A robot's cable harness, 36 mm thick, is held at four places along the arm, and each place needs the same holder: 6,000 a year. The harness lies in two rubber halves that together make a block 44 mm wide and 45 mm high when free. Between its end lips the block is 40.4 mm long, and its upper corners are rounded to 4.5 mm. It stands on a flat face with two M6 fixings, 80 mm apart, one on each side of the harness. The holder must press the rubber together, so that the harness cannot creep while the arm swings, and must not cut the rubber. Indoors, painted like the arm.

At 6,000 a year a progressive die pays, so this is a strap of 3.04 mm DC01, pierced, bent and cut off in one tool, then tumbled and painted. Tumbling takes the burr off the edges that touch the rubber.

The strap is a saddle, 44 mm wide and 44 mm high inside. The free block is 45 mm high, so tightening the feet down squeezes it by 1 mm, and the steel feet, not the rubber, set how far. It is 40 mm wide and drops between the block's lips with 0.4 mm to spare, which stops the rubber from walking out. The bends are 4 mm inside, to suit the block's corners. The feet reach 50 mm from the middle; the 6.6 mm holes at 40 mm keep the M6 heads clear of the bends.

CAD program (CadQuery, mm):

```python
"""Harness clamp. A saddle strap; the harness runs along y."""

import cadquery as cq

SHEET = 3.04
SHEET_R = 4
CLAMP_W = 40
CLAMP_FOOT = 50
CLAMP_HOLES = [(-40, 0), (40, 0)]
CLAMP_ROOM = 44


def bend(body, corners, radius):
    """Round the edges along y at the corners (x, z), on both sides of the clamp."""
    edges = [
        body.edges(cq.selectors.NearestToPointSelector((sign * x, 0, z))).val()
        for x, z in corners
        for sign in (1, -1)
    ]
    return body.newObject(edges).fillet(radius)


half, outer = CLAMP_ROOM / 2, SHEET_R + SHEET
side = [
    (half, CLAMP_ROOM),
    (half, 0),
    (CLAMP_FOOT, 0),
    (CLAMP_FOOT, SHEET),
    (half + SHEET, SHEET),
    (half + SHEET, CLAMP_ROOM + SHEET),
]

strap = (
    cq.Workplane("XZ", origin=(0, CLAMP_W / 2, 0))
    .polyline(side + [(-x, z) for x, z in reversed(side)])
    .close()
    .extrude(CLAMP_W)
)
strap = bend(strap, [(half, CLAMP_ROOM), (half + SHEET, SHEET)], SHEET_R)
strap = bend(strap, [(half, 0), (half + SHEET, CLAMP_ROOM + SHEET)], outer)

holes = cq.Workplane("XY").pushPoints(CLAMP_HOLES).circle(6.6 / 2).extrude(SHEET)

result = strap.cut(holes)
```
